This is the lower half of a quadcopter's closed body; we need 300 a year. Measure from the body's centre, at the height of the arms' axes. The upper half meets it 2.5 mm below that height, where the body is 365 mm across. Four arm sockets point out at 45 degrees. Each has a sleeve that must be enclosed from 305 to 323 mm out, and a screw from below at 307 mm. The sleeve is 45.4 mm across from 317.5 mm outward; its inner end is 44.9 mm and lies on glass tapes, 0.25 mm thick, that are bonded inside the skin across the seam and along the top and bottom of the tip. The belly's outside lies 51 mm down. A floor plate reaching 111 mm from the centre is bonded flat inside it. Its M3 gear studs pass through at 86 mm to each side and 63 mm fore and aft, and payload screws, M4, on an 80 mm square. A cable grommet for a 16 mm hole in a 1 mm panel sits 38 mm to one side. Separate ribs carry most of the arms' bending. The body flies in sun and rain.

The shape is a large, shallow bowl with four arms, and it has to stand sunlight, so I form it from ASA sheet in a hollow tool, which gives the clean face outside. The seam lies at the widest height of the bowl and just under the sockets' axes, so every side draws inward and the part leaves the tool.

The belly is flat over 228 mm, which gives the floor plate its full seat. The wall is 1.1 mm, since ribs carry most of the bending and the grommet wants about 1 mm. Each shoulder is an oval about 76 mm wide at the root and runs down to a round 48 mm tip, which leaves 0.2 mm for adhesive round the outer end of the socket's sleeve, and 0.45 mm for tape and adhesive round its inner end. A 26 mm blend joins shoulder and bowl without a notch.

The holes are drilled in a jig after trimming: four of 3.4 mm for the studs, four of 4.5 for the payload, one of 16 for the grommet, and one of 2.7 under each tip.

CAD program (build123d, mm):

```python
"""Body."""

import functools
import math
from build123d import *

ARM_ANGLES = (225, 315, 45, 135)  # the two red front arms first
RAW_GLUE = 0.2  # bond line on a raw tube or a formed skin; between skin and metal the adhesive is elastic (structural polyurethane)
WALL = 1.1  # of the vacuum-formed skin
PARTING = -2.5  # the seam between the halves, at the waist, filled and dressed under the paint
CROWN_TOP = 122.5
CROWN_R = 201  # one sphere runs over the lid and the body's rim
WAIST_D = 365
WAIST_R = 35
BELLY = -51
BELLY_FLAT_D = 228
SHOULDER_D = 48  # at the tip
SHOULDER_END = 323.5
SHOULDER_ROWS = [(140, 38, 33), (175, 38, 33), (205, 37.5, 32.5), (235, 36, 31.5), (260, 32, 29.5), (283, 26.5, 26), (302, SHOULDER_D / 2, SHOULDER_D / 2)]  # from the centre, half width, half height
SHOULDER_BLEND = 26
LEDGE, LEDGE_R = 50.5, 2  # the lid's seat, formed with the upper half
LIP_H, LIP_R, PAN_H = 2.5, 6, 8  # the rain lip: what stays of a pan with sides at 45 degrees once the hatch is cut
HATCH_D = 274  # the packs go in one by one
CROWN_CENTRE = CROWN_TOP - CROWN_R
JOINT = 341  # the joint face from the centre
SOCKET_SCREWS = -34
RADIAL_HOLE = 2.7
RADIAL_COUNT = 4
RADIAL_SCREW_L = 4  # set in the wet adhesive; the tips end flush in the cable way
LEAD_HOLE = 16
ARCH_Y = 63
GEAR_BOLT_X = 86
GEAR_HOLE = 3.4
BOARD_PITCH = 45
PORT_X = 38  # a grommet for the payload's leads
PAYLOAD_PITCH = 80
PAYLOAD_HOLE = 4.5
LOW = (Align.CENTER, Align.CENTER, Align.MIN)
GEAR_BOLTS = [(x, y) for y in (-ARCH_Y, ARCH_Y) for x in (-GEAR_BOLT_X, GEAR_BOLT_X)]
PAYLOAD_HOLES, BOARD_HOLES = ([(x * pitch / 2, y * pitch / 2) for y in (-1, 1) for x in (-1, 1)] for pitch in (PAYLOAD_PITCH, BOARD_PITCH))
BELLY_HOLES = [(GEAR_HOLE, GEAR_BOLTS), (PAYLOAD_HOLE, PAYLOAD_HOLES), (LEAD_HOLE, [(PORT_X, 0)])]
ARMS = [Rot(0, 0, angle) for angle in ARM_ANGLES]
COUPLING = Location(Plane((JOINT, 0, 0), x_dir=(0, 0, 1), z_dir=(1, 0, 0)))  # Z runs out along the arm, X is up


def radial(z, d):
    """The seats of the radial screws on a diameter d, at z along the coupling; each Z points out."""
    return [Rot(0, 0, 360 * k / RADIAL_COUNT) * Pos(d / 2, 0, z) * Rot(0, 90, 0) for k in range(RADIAL_COUNT)]


SHOULDER_SCREWS = [arm * COUPLING * seat for arm in ARMS for seat in radial(SOCKET_SCREWS, SHOULDER_D)]


def lens(inset):
    """The round body with its crown, inset from the outer skin."""
    waist_x = WAIST_D / 2 - WAIST_R
    waist = Vector(waist_x, CROWN_CENTRE + math.sqrt((CROWN_R - WAIST_R) ** 2 - waist_x**2))
    rise = waist.Y - BELLY
    bilge_r = ((waist_x - BELLY_FLAT_D / 2) ** 2 + rise**2 - WAIST_R**2) / (2 * (rise - WAIST_R))
    below = waist + (waist - Vector(BELLY_FLAT_D / 2, BELLY + bilge_r)).normalized() * (WAIST_R - inset)
    above = waist + (waist - Vector(0, CROWN_CENTRE)).normalized() * (WAIST_R - inset)
    with BuildPart() as solid:
        with BuildSketch(Plane.XZ):
            with BuildLine():
                flat = Polyline((0, CROWN_TOP - inset), (0, BELLY + inset), (BELLY_FLAT_D / 2, BELLY + inset))
                RadiusArc(flat @ 1, below, inset - bilge_r)
                RadiusArc(below, above, inset - WAIST_R)
                RadiusArc(above, flat @ 0, inset - CROWN_R)
            make_face()
        revolve(axis=Axis.Z)
    return solid.part


def shoulder(inset, end):
    with BuildPart() as solid:
        for x, half_width, half_height in SHOULDER_ROWS:
            with BuildSketch(Plane.YZ.offset(x)):
                Ellipse(half_width - inset, half_height - inset)
        loft()
        with BuildSketch(Plane.YZ.offset(end)):  # the tip is round, for the socket
            Circle(SHOULDER_D / 2 - inset)
        extrude(amount=SHOULDER_ROWS[-1][0] - end)
    return solid.part


@functools.cache
def hull(inset, end):
    """The closed body, its four shoulders reaching to end, inset from the outer skin."""
    with BuildPart() as solid:
        add(lens(inset))
        with Locations(*ARMS):
            add(shoulder(inset, end))
        roots = [e for e in solid.edges().filter_by(GeomType.BSPLINE) if math.hypot((e @ 0.5).X, (e @ 0.5).Y) < WAIST_D / 2 + 1]
        fillet(roots, SHOULDER_BLEND + inset)
    return solid.part


def hull_with_ledge(inset, end):
    """The body without its lid: the crown ends at the ledge, inside which a shallow pan rises."""
    ledge, lip = LEDGE - inset, HATCH_D / 2 + LIP_H - inset * math.tan(math.pi / 8)
    with BuildPart() as solid:
        add(hull(inset, end))
        split(bisect_by=Plane.XY.offset(ledge), keep=Keep.BOTTOM)
        fillet(solid.faces().sort_by(Axis.Z)[-1].edges(), LEDGE_R - inset)
        with Locations((0, 0, ledge)):
            Cone(lip, lip - PAN_H, PAN_H, align=LOW)
        fillet(solid.edges().filter_by(GeomType.CIRCLE).filter_by(lambda e: abs(e.radius - lip) < 1e-6), LIP_R + inset)
        fillet(solid.faces().sort_by(Axis.Z)[-1].edges(), LIP_R - inset)
    return solid.part


def beside_seam(solid, parting, side):
    """What lies above (side 1) or below (side -1) the bond line between two halves."""
    return split(solid, Plane.XY.offset(parting + side * RAW_GLUE / 2), keep=Keep.TOP if side > 0 else Keep.BOTTOM, mode=Mode.PRIVATE)


def body_half(side):
    with BuildPart() as half:
        add(hull_with_ledge(0, SHOULDER_END))
        add(hull_with_ledge(WALL, SHOULDER_END + 1), mode=Mode.SUBTRACT)
        with Locations(*SHOULDER_SCREWS):
            Hole(RADIAL_HOLE / 2, RADIAL_SCREW_L)
    return beside_seam(half.part, PARTING, side)


with BuildPart() as body:
    add(body_half(-1))
    for d, places in BELLY_HOLES:
        with Locations(*[(x, y, BELLY) for x, y in places]):
            Hole(d / 2, 2 * WALL)

result = body.part
```
